Pairs of plates carry 12 mm pins beside the 60 mm square steel tubes of a rover's mast and boom, one pair for the lift actuator and two as spare attachment points, which makes 120 plates a year. The plates of a pair stand 60 mm apart, flat against the tube's sides, and the pin's centre lies 44 to 54 mm from the tube's nearest face, depending on the place. At the actuator, 44 mm out, the pin brings up to 3,000 N to the pair at 42° to 58° to the tube, with 24 mm spacers bearing on the inner faces, outdoors in dust and rain.

One plate has to serve three places, so it is made long enough for the farthest pin. It runs 90 mm from the pin towards the tube, which leaves at least 36 mm of overlap for welding even with the pin 54 mm out.

It is laser-cut from 5 mm S235, which welds to the tubes. Each plate takes 1,500 N. That is 1,500 / (12 × 5) = 25 MPa in the hole. Up to 1,115 N of it acts along the tube, 44 mm out, and bends the plate to 1,115 × 44 / 2,300 mm³ = 21 MPa at the tube's face.

The plate widens from about 50 mm at the pin to 56 mm at its root. The pin end has 22 mm corners, which leave 16 mm of metal beyond the finished hole and give the spacer a full face. The root's corners are rounded by 4 mm.

The 12 mm hole is reamed in line with its partner after welding, because weld heat would pull two finished holes apart. A plate cut at 12 mm would leave nothing to ream, so the laser cuts the hole at 11 mm, as the model shows it. That leaves 0.5 mm all round to drill and ream through both plates.

The model, in build123d:

```python
"""Lug."""

from build123d import *

Z = Vector(0, 0, 1)
CUT = Mode.SUBTRACT
LUG_T = 5
LUG_W = 56
LUG_L = 90
LUG_END = 22
EYE_PIN = 12
REAMING = 1  # left in the hole's diameter, to drill and ream in line with its partner after welding


def outline(points, plane=Plane.XY, edge=fillet):
    """A polygon; a third number rounds (or chamfers) that corner."""
    with BuildSketch() as flat:
        with BuildLine():
            Polyline(*[p[:2] for p in points], close=True)
        make_face()
        for p in points:
            if len(p) > 2:
                edge(flat.vertices().sort_by_distance((p[0], p[1], 0))[0], p[2])
    return plane * flat.sketch


def holes(d, points, plane=Plane.XY, depth=40):
    """Round holes through a wall that lies about the plane."""
    with Locations(*[plane.location * Pos(*p) for p in points]):
        Cylinder(d / 2, depth, mode=CUT)


points = [(LUG_END + 2, -LUG_END, LUG_END), (LUG_W / 2, LUG_L, 4), (-LUG_W / 2, LUG_L, 4), (-LUG_END - 2, -LUG_END, LUG_END)]
pins = [(EYE_PIN - REAMING, (0, 0))]
t = LUG_T

with BuildPart() as plate:
    extrude(outline(points), t, dir=Z)
    for d, at in pins:
        holes(d, [at])

result = plate.part
```
